- Fixed axle for two plastic gears, one above the other, in a toy car's gearbox. They turn at different speeds, about 1,870 and 180 rpm.
- Datum: the floor of a blind 1.98 mm bore in the ABS housing, 4.3 mm deep.
- Lower gear: 2.1 mm bore, from 4.35 to 9.9 mm. It must stay at its height within about 0.25 mm, or its face teeth lose their mesh.
- Upper gear: 2.1 mm bore, from 10.25 to 15.45 mm, with a recess 4 mm across and 0.4 deep underneath.
- Lid: a 2.04 mm hole from 15.9 to 17.5 mm.
- Side load: under 10 N in all, greased.
- The lower gear goes in first, then the pin from above. 200,000 a year.

The pin is 2 mm steel wire, 17.2 mm long. It stands on the bore's floor and ends 1.3 mm inside the lid, so both ends are held. Even with 10 N at mid-span the bending is 10 x 11.6 / 4 = 29 N mm, about 37 MPa, which soft heading steel carries easily.

The two gears need a fixed stop between them. A collar 3.6 mm across and 0.5 thick is upset on the wire, with its underside 10.1 mm from the foot. That leaves the lower gear 0.2 mm below it and keeps its teeth in mesh. The upper gear runs on top, with the collar inside its recess. A loose washer would be one more piece to place and wouldn't hold its height.

The foot is knurled to grip the ABS. Its straight ridges are 3 mm long and 2.04 to 2.06 mm across, so they pass through the lower gear's 2.1 mm bore and end below that gear. A plain foot would have a press of only 0.02 mm, which the moulded bore's tolerance of about ±0.03 mm can use up. The ridges bite by at least 2.04 - 2.01 = 0.03 mm. Counted as half of that all round, this is about 9 MPa, which on 19 mm² at a friction of 0.2 gives 34 N when new. Even a third of that, after creep, is well above the lift of the face teeth, which is under 10 x tan 20° = 3.6 N. Both ends are chamfered by 0.3 mm, to enter the gears and the lid.

The model, in CadQuery:

```python
"""Gear pin. Pressed through the crown onto the floor of its bore; its collar holds the crown in mesh, and the idler runs above it."""

import cadquery as cq

THIN = 1.3
LEAD_IN = 0.3
SHAFT_D = 2
CASE_Z = 22.6
PIN_Z = CASE_Z + THIN
PIN_L = 17.2
COLLAR_Z = 34
COLLAR = (3.6, 0.5)

length = PIN_L
collar = COLLAR_Z - PIN_Z

rod = (
    cq.Workplane("XY")
    .circle(SHAFT_D / 2)
    .extrude(length)  # the foot's knurl is drawn plain
    .edges("%CIRCLE")
    .chamfer(LEAD_IN)
)
rod = rod.union(cq.Workplane("XY").workplane(offset=collar).circle(COLLAR[0] / 2).extrude(COLLAR[1]))

result = rod
```
